- Joins two tube ends in line on a trumpet, five times on each: four on the valve slides and one behind the valves.
- Both tubes are 12.7 mm outside with an 11.7 mm bore, and they butt together.
- At three of the slide joints, one of the two is a spigot 3 mm long in front of a 13.8 mm shoulder. At the other two joints, it is the end of a bent tube, straight for 5 mm. The second tube is always long and straight there.
- Some of them also end a slide's inward travel, by meeting the end of a fixed tube 14 mm outside. That tube's mouth is chamfered to 13.2 mm inside.
- 50 N along the axis, either way.
- Airtight at 0.2 bar.
- Visible, black, handled daily.
- 100 a year.

The joint has to seal, carry a pull and give the slide something to stop against. A plain sleeve does all three. It is turned from C360 bar with a 12.8 mm bore, which leaves a gap of 0.05 mm for solder all round the 12.7 mm tubes.

It is 8 mm long: 3 mm for the short spigot and 5 mm for the other tube, or 5 mm for a bent tube's end and 3 mm for its neighbour. The weaker lap has 3 x 40 = 120 mm² of solder, so 50 N is only 0.4 MPa.

Outside it is 14 mm, the same as the fixed slide tube. The end faces therefore meet on a ring about 0.4 mm wide, outside the chamfer, and the stop load there is about 3 MPa. A rounded bead 2 mm wide runs round one end.

CAD program (CadQuery, mm):

```python
"""Ferrule."""

import math

import cadquery as cq

OUTER_D = 14
SEAT_D = 12.8  # bore, in which the 12.7 mm tubes are soldered
FERRULE = 8
FERRULE_BEAD = 2

length = FERRULE

bead_r = 0.75 * FERRULE_BEAD
bead_height = bead_r - math.sqrt(bead_r**2 - (FERRULE_BEAD / 2) ** 2)

# Half the section, turned about Z
ferrule = (
    cq.Workplane("XZ")
    .moveTo(SEAT_D / 2, 0)
    .lineTo(OUTER_D / 2, 0)
    .threePointArc((OUTER_D / 2 + bead_height, FERRULE_BEAD / 2), (OUTER_D / 2, FERRULE_BEAD))
    .lineTo(OUTER_D / 2, length)
    .lineTo(SEAT_D / 2, length)
    .close()
    .revolve(360, (0, 0, 0), (0, 1, 0))
)

result = ferrule
```
